Inside a compact robot joint, a 15 mm cable tube turns slowly within a motor shaft that reaches 3,000 rpm. Grease from the gear must not enter between them, because a dry brake lies behind. Design the part that holds the seal.

- Datum: the inner web of the gear's wave generator, which is screwed to the shaft's end.
- Recess above the web: 28 mm wide, only 2 mm deep.
- Four M2.5 screws on a 20.5 mm circle clamp part and web together, at about 2 kN each. Their heads are 4.5 mm wide and 2.5 mm high.
- Seal: 17 × 28 × 4 mm, underside 6 mm above the web. Its lip runs on a 17 mm sleeve, which is pressed on the cable tube and starts 6.5 mm above the web.
- Above the recess, a flexing gear cup of 41 mm bore surrounds the space.
- Slow-turning screw heads begin 12 mm above the web.
- 900 a year.

The seal is as wide as the recess that must centre it, so a straight cup would have no wall left. I step the part. A 27.96 mm pilot sits in the recess, and above the wave generator's rim the body widens to 31 mm, which gives the 28 mm seal bore a 1.5 mm wall.

The step hangs 0.3 mm above that rim. The part therefore bears only on the web, where the screws clamp, and sits square. Anaerobic flange sealant on that face keeps grease from creeping under the part to the cable tube.

Inside, a 3 mm floor carries the screw heads in a 25.5 mm pocket, and the seal rests on the ledge above them. The height is 10.3 mm, 1.7 mm short of the slow screw heads. A 16 mm hole passes the cable tube.

It is turned from 7075-T6: under each small head 2 kN makes about 215 MPa, which 6061 would bear with little to spare.

The part in OpenSCAD (millimetres):

```openscad
// Small seal holder, drawn at its place in the joint's drive cartridge: the web on which it bears lies at z = 19.5.

$fn = 96;
eps = 0.01;

FIT = 0.04;
LEAD = 0.5;  // lead-in chamfer
BREAK = 0.3;  // broken edge
CLEAR = 2.9;  // clearance hole of an M2.5 screw
SEAL_W = 4;
WAVE_M = 2.5;
WAVE_SEAT = 2.5;
WAVE_WEB = 3;
HOLDER_FLOOR = 3;  // holder of the seal between motor shaft and cable tube
HOLDER_WALL = 1.5;

deck = 14;
spline_w = 6.5;
wave_circle = 20.5;  // bolt circle: diameter, holes, angle of the first
wave_count = 4;
wave_start = 45;
tube = 15;
dish = 28;
tube_seal = 28;

spline_top = deck + spline_w;
holder_z = deck + WAVE_SEAT + WAVE_WEB;
tube_seal_z = holder_z + HOLDER_FLOOR + WAVE_M + LEAD;

HEAD_D = 4.5;  // head of an M2.5 screw

outer = tube_seal + 2 * HOLDER_WALL;
pilot = dish - FIT;
heads = wave_circle + HEAD_D + LEAD;
floor_z = holder_z + HOLDER_FLOOR;
top = tube_seal_z + SEAL_W + BREAK;
rim = spline_top + 1 + BREAK;

// The half section of the turned piece: (radius, z)
module half_section() {
    polygon([
        [(tube + 1) / 2, holder_z],
        [pilot / 2 - BREAK, holder_z],
        [pilot / 2, holder_z + BREAK],
        [pilot / 2, rim],
        [outer / 2 - BREAK, rim],
        [outer / 2, rim + BREAK],
        [outer / 2, top - BREAK],
        [outer / 2 - BREAK, top],
        [tube_seal / 2 + LEAD, top],
        [tube_seal / 2, top - LEAD],
        [tube_seal / 2, tube_seal_z],
        [heads / 2, tube_seal_z],
        [heads / 2, floor_z],
        [(tube + 1) / 2, floor_z]
    ]);
}

// Holes on a bolt circle, between two heights.
module holes(circle_d, count, start, d, z0, z1) {
    for (k = [0 : count - 1])
        rotate([0, 0, start + k * 360 / count])
            translate([circle_d / 2, 0, z0 - eps])
                cylinder(d = d, h = z1 - z0 + 2 * eps);
}

difference() {
    rotate_extrude() half_section();
    holes(wave_circle, wave_count, wave_start, CLEAR, holder_z, floor_z);
}
```
